This short piece joins a sliding leg tube to a pivot in a knee exerciser. Measure from the point where its axis meets the lower tube's axis, along and above that axis.

- Lower tube: stainless, 20 mm outside and 16.4 mm inside, ending at a mitre at the datum. The joint is welded.
- Pivot: a stainless barrel, 22 mm in diameter and 20 mm long, lying crosswise 54.7 mm along and 42.7 mm above. It is welded on too.
- A 16 mm tube slides inside the lower tube. At the shortest setting its end comes 31 mm past the datum, and nothing may stop it.
- Load: about 370 N on the pivot, along a line 10° steeper than the lower tube. That line passes 32 mm above the datum, so the joint also bends.
- Visible, close to the patient's leg, wiped with disinfectant.
- Yearly need: 4,000.

The straight line to the pivot climbs at 38° and is 69.3 mm long, so a piece of straight tube will do. It is 304, like its neighbours, for welding and polishing. The outside is 20 mm, so that the mitre, cut at half of 38°, meets the lower tube edge to edge. The far end is notched to 22 mm for the barrel.

The sliding tube decides the wall. It needs a 16.4 mm way straight on through the joint, and that way breaks out of the riser's underside. In a 1.8 mm wall this would leave only a thin open channel to carry 370 N x 32 mm = 12 N m. The wall is therefore 5 mm, which leaves thick metal above the way.

The way is drilled after welding, in line with the lower tube. This also clears the weld's root, and any error in the mitre can't make the slide jam. It runs 40 mm past the joint, 9 mm more than the slide needs.

Left as drilled, the way would break out of the underside with sharp edges, down to about 26°, which could cut a hand that wipes the tube. They are therefore rounded to 0.5 mm after drilling. This takes the thinnest edge back by about 2 mm, and ends 1.5 mm short of the mitre. The edge inside, where the riser's own bore opens into the way, is broken by hand at the same time.

The part in build123d (millimetres):

```python
"""Riser. The origin is the brief's datum, but X runs along the riser to the pivot; the lower tube's axis slopes down from X by KINK."""

import math
from build123d import *

def sin(degrees):
    return math.sin(math.radians(degrees))


def cos(degrees):
    return math.cos(math.radians(degrees))


def at(frame, x=0, y=0, z=0):
    return (frame * Pos(x, y, z)).position


def rising(point, slope):
    """The frame of a link that rises toward the foot by slope."""
    return Location(tuple(point), (0, -slope, 0))


X = Vector(1, 0, 0)
Y = Vector(0, 1, 0)
RAIL_D = 20
RAIL_WALL = 1.8
KNEE = Vector(222, 0, 132)
CALF_SLOPE = 10.5
LOWER_SLOPE = 6
CALF = rising(KNEE, CALF_SLOPE)
LOWER = rising((161, 0, 69), LOWER_SLOPE)
PIVOT_AT = 106
PIVOT_DROP = 22
CALF_PIVOT = at(CALF, PIVOT_AT, 0, -PIVOT_DROP)
BARREL_D = 22
LOWER_X = (-66, 120)
MITRE = at(LOWER, LOWER_X[1])
RISER_L = (CALF_PIVOT - MITRE).length
RISER_SLOPE = X.get_angle(CALF_PIVOT - MITRE)
KINK = RISER_SLOPE - LOWER_SLOPE
RISER_WAY, RISER_WALL = 16.4, 5  # the thick wall makes up for the sliding tube's way through it


def rod(diameter, start, way, length):
    return Solid.make_cylinder(diameter / 2, length, Plane(start, z_dir=way))


def straight_tube(start, end, diameter=RAIL_D, wall=RAIL_WALL):
    with BuildPart() as tube:
        with BuildSketch(Plane.YZ.offset(start)):
            Circle(diameter / 2)
            Circle(diameter / 2 - wall, mode=Mode.SUBTRACT)
        extrude(amount=end - start)
    return tube.part


way = Vector(cos(KINK), 0, -sin(KINK))
with BuildPart() as riser:
    add(straight_tube(-RAIL_D, RISER_L - 5, wall=RISER_WALL))
    split(bisect_by=Plane((0, 0, 0), z_dir=(cos(KINK / 2), 0, -sin(KINK / 2))), keep=Keep.TOP)
    add(rod(BARREL_D, (RISER_L, -RAIL_D, 0), Y, 2 * RAIL_D), mode=Mode.SUBTRACT)
    add(rod(RISER_WAY, way * -10, way, 50), mode=Mode.SUBTRACT)  # the 16 mm sliding tube passes here at short settings
    fillet(riser.faces().sort_by(SortBy.AREA)[-1].inner_wires()[0].edges(), 0.5)  # the way's sharp edge in the underside, which hands wipe

result = riser.part
```
